A cabinet's electronics bay has a level chassis plate above and another below, and a removable faceplate between them, set back from the front. One rail at each plate joins the plate's front edge to a trim strip and closes the gap to the faceplate.

Datum: the plate's face towards the bay (z positive into the plate), the strip's back (y backward), the bay's middle (x).

- Plate: 2 mm thick, front edge at y 5. Rivets of 4 mm at y 13, on a 30.5 mm pitch from x −198.25 to 198.25, none at −15.25; the lower plate has only three.
- Strip: z −2 to 18, held by M4 screws from the front at x ±33 and ±152.5, z 9.
- Faceplate: front face at y 42, edge at z −17. It must come out forwards with the rail in place.
- Side walls at x ±223.
- No finger may pass between rail and faceplate.
- It carries only the strip. 1,600 a year, indoors.

Three neighbours lie in three planes, and a Z section meets each with one face. The front leg, 20 mm high, backs the strip. The web lies under the chassis plate and takes its rivets. The rear leg turns towards the faceplate and closes the gap.

That rear leg ends at z −16, 1 mm short of the faceplate's edge. The faceplate can therefore be drawn out past it, and 1 mm admits no finger. The web is 42 mm deep, which brings the leg's back level with the faceplate's front.

The bend behind the front leg has a 2 mm inside radius and ends at y 4, so the plate's edge at y 5 lies flat. At 442 mm long, the rail has 2 mm to spare at each wall.

I use 2 mm galvanised sheet: it needs no coating, and an M4 thread gets nearly three turns in it. A turret punch makes the blank with its thirteen rivet holes. The four screw holes are tapped in a jig after folding. Turned over, the same rail fits the other plate.

CAD program (CadQuery, mm):

```python
"""Front rail."""

import cadquery as cq

CAGE_T = 2
RAIL_Y, RAIL_X, RAIL_H, RAIL_LEG = 58, 221, 20, 14
STRIP_SCREW_X, STRIP_SCREW_Z = (-152.5, -33, 33, 152.5), 9
RIVET_X, RIVET_Y = [30.5 * (k - 6.5) for k in range(14) if k != 6], 71
FACE_Y = 100

back = FACE_Y - RAIL_Y - CAGE_T
inside = CAGE_T
outside = inside + CAGE_T

# Section of bent sheet
rail = (
    cq.Workplane("YZ")
    .moveTo(0, RAIL_H - CAGE_T)
    .lineTo(0, outside - CAGE_T)
    .tangentArcPoint((outside, -CAGE_T), relative=False)
    .lineTo(back - inside, -CAGE_T)
    .tangentArcPoint((back, -CAGE_T - inside), relative=False)
    .lineTo(back, -CAGE_T - RAIL_LEG)
    .lineTo(back + CAGE_T, -CAGE_T - RAIL_LEG)
    .lineTo(back + CAGE_T, -outside)
    .tangentArcPoint((back + CAGE_T - outside, 0), relative=False)
    .lineTo(CAGE_T + inside, 0)
    .tangentArcPoint((CAGE_T, inside), relative=False)
    .lineTo(CAGE_T, RAIL_H - CAGE_T)
    .close()
    .extrude(RAIL_X, both=True)
)

rivet_holes = (
    cq.Workplane("XY")
    .pushPoints([(x, RIVET_Y - RAIL_Y) for x in RIVET_X])
    .circle(4.1 / 2)
    .extrude(-CAGE_T)
)
strip_screw_holes = (
    cq.Workplane("XZ")
    .pushPoints([(x, STRIP_SCREW_Z) for x in STRIP_SCREW_X])
    .circle(4 / 2)
    .extrude(-CAGE_T)
)

result = rail.cut(rivet_holes).cut(strip_screw_holes)
```
